Please design the fixed front part of a robot vacuum's round top. It is a show face, and it keeps the rear lid's hinges down. We need 60,000 a year.

Datum: the body's centre, on the deck's face; y points forward, z up.
- The lid's plate has a radius of 154, its top at z 3.5 and its straight front edge at y 52.6. The panel completes the circle, flush.
- A control disc, 80.6 across, is centred at y 79.5, flush too.
- The deck has six round cups, 4.9 wide with floors at z −3.5, at (±109, 59), (±83, 59) and (±52, 121). Screws of 2.2 mm come up through them.
- The hinge pins are 3.5 thick and 18 long, at x ±96, y 68, z −1.5, in cradles open at the top.
- At 97° open, a flat on each 11 mm hinge arm lies 2 mm above the pin's axis and rises 7° to the rear. It must stop there.

The panel is a 3 mm ABS plate, moulded with its show face in the cavity. Its rear edge lies at y 53.4, which leaves a 0.8 mm seam to the lid. The disc's opening has 0.25 mm of play all round and breaks through that edge, so the panel is a crescent.

Six posts, 4.6 mm thick, reach down to the cups' floors. Their screw holes stop 1.6 mm under the show face, so no screw is seen from above.

Four low pads end 0.1 mm above the hinge pins and keep them in their open cradles. No separate hinge caps are needed.

Over each hinge arm the underside is cut away on a 7° slope, 11.8 mm wide. The arm lands flat on it at 97°. Under the edge's chamfer this leaves 0.8 mm of plate, the panel's thinnest place, so a lid forced past its stop would hurt it there first.

CAD program (FreeCAD, mm):

```python
"""Front panel. Z counts from the floor here; the deck's face, the brief's datum, lies at z 76.5."""

import math

import FreeCAD as App
import Part
from FreeCAD import Vector

DRAFT = 0.6  # degrees
SMALL_BOSS_R = 2.3
SMALL_PILOT_R = 0.88
TOP = 80
LID_R, LID_UNDER, SEAM_Y, SEAM = 154, 77, 53, 0.8
LID_EDGE, LID_RELIEF_R = 78.2, (141, 146)  # the rim's underside stands clear of the deck
DISC_R, DISC_Y = 40.3, 79.5
HINGE_X, HINGE_W, HINGE_Y, HINGE_Z, TRUNNION_R, TRUNNION_L = 96, 11, 68, 75, 1.75, 18
SPOKE_BACK = 2
LID_OPEN = 97
PANEL_SCREWS = [(109, 59), (83, 59), (52, 121)]
CUP_FLOOR = 73


def pair(*points):
    """Each point and its image on the left side."""
    return [(side * x, y) for x, y in points for side in (1, -1)]


def drafted(start, end, r, points):
    """Round pins that narrow from start to end."""
    length = abs(end - start)
    end_r = r - length * math.tan(math.radians(DRAFT))
    way = Vector(0, 0, math.copysign(1, end - start))
    return [Part.makeCone(r, end_r, length, Vector(x, y, start), way) for x, y in points]


def across(x0, x1, *profile):
    """A profile in (y, z), extruded along X."""
    points = [Vector(x0, y, z) for y, z in profile]
    return Part.Face(Part.makePolygon(points + points[:1])).extrude(Vector(x1 - x0, 0, 0))


def top_plate():
    r = 0.9
    bend = r * math.sqrt(0.5)
    rim = Vector(LID_R, 0, TOP - r)
    middle = Vector(LID_R - r + bend, 0, TOP - r + bend)
    face_edge = Vector(LID_R - r, 0, TOP)
    sides = Part.makePolygon([
        face_edge,
        Vector(0, 0, TOP),
        Vector(0, 0, LID_UNDER),
        Vector(LID_RELIEF_R[0], 0, LID_UNDER),
        Vector(LID_RELIEF_R[1], 0, LID_EDGE),
        Vector(LID_R, 0, LID_EDGE),
        rim,
    ])
    profile = Part.Wire(sides.Edges + [Part.Arc(rim, middle, face_edge).toShape()])
    return Part.Face(profile).revolve(Vector(0, 0, 0), Vector(0, 0, 1), 360)


def make_front_panel():
    edge = SEAM_Y + SEAM / 2
    panel = top_plate()
    panel = panel.cut(across(-200, 200, (-200, 70), (edge, 70), (edge, TOP - 0.4), (edge + 1, TOP + 0.6), (-200, TOP + 0.6)))
    centre = Vector(0, DISC_Y, LID_UNDER - 1)
    disc = Part.makeCylinder(DISC_R + 0.25, TOP - LID_UNDER + 2, centre)
    panel = panel.cut(disc.rotated(centre, Vector(0, 0, 1), -90))

    # The lid's stops, well past upright
    slope = math.tan(math.radians(LID_OPEN - 90))
    stop = HINGE_Z + SPOKE_BACK * math.hypot(1, slope) + (HINGE_Y - edge) * slope
    relief = [(edge - 1, LID_UNDER - 1), (edge - 1, stop + slope), (edge + 13, LID_UNDER + 0.1), (edge + 13, LID_UNDER - 1)]
    for x in (HINGE_X, -HINGE_X):
        panel = panel.cut(across(x - HINGE_W / 2 - 0.4, x + HINGE_W / 2 + 0.4, *relief))

    screws = pair(*PANEL_SCREWS)
    panel = panel.multiFuse(drafted(LID_UNDER + 0.1, CUP_FLOOR, SMALL_BOSS_R, screws))
    for pilot in drafted(CUP_FLOOR, LID_UNDER + 1.4, SMALL_PILOT_R, screws):
        panel = panel.cut(pilot)

    pad_end = HINGE_Z + TRUNNION_R + 0.1
    pads = pair(*[(HINGE_X + way * (TRUNNION_L / 2 - 1.4), HINGE_Y) for way in (1, -1)])
    panel = panel.multiFuse([
        Part.makeBox(2.4, 5, LID_UNDER - pad_end, Vector(x - 1.2, y - 2.5, pad_end)) for x, y in pads
    ])
    return panel.removeSplitter()


result = make_front_panel()
Part.show(result)
```
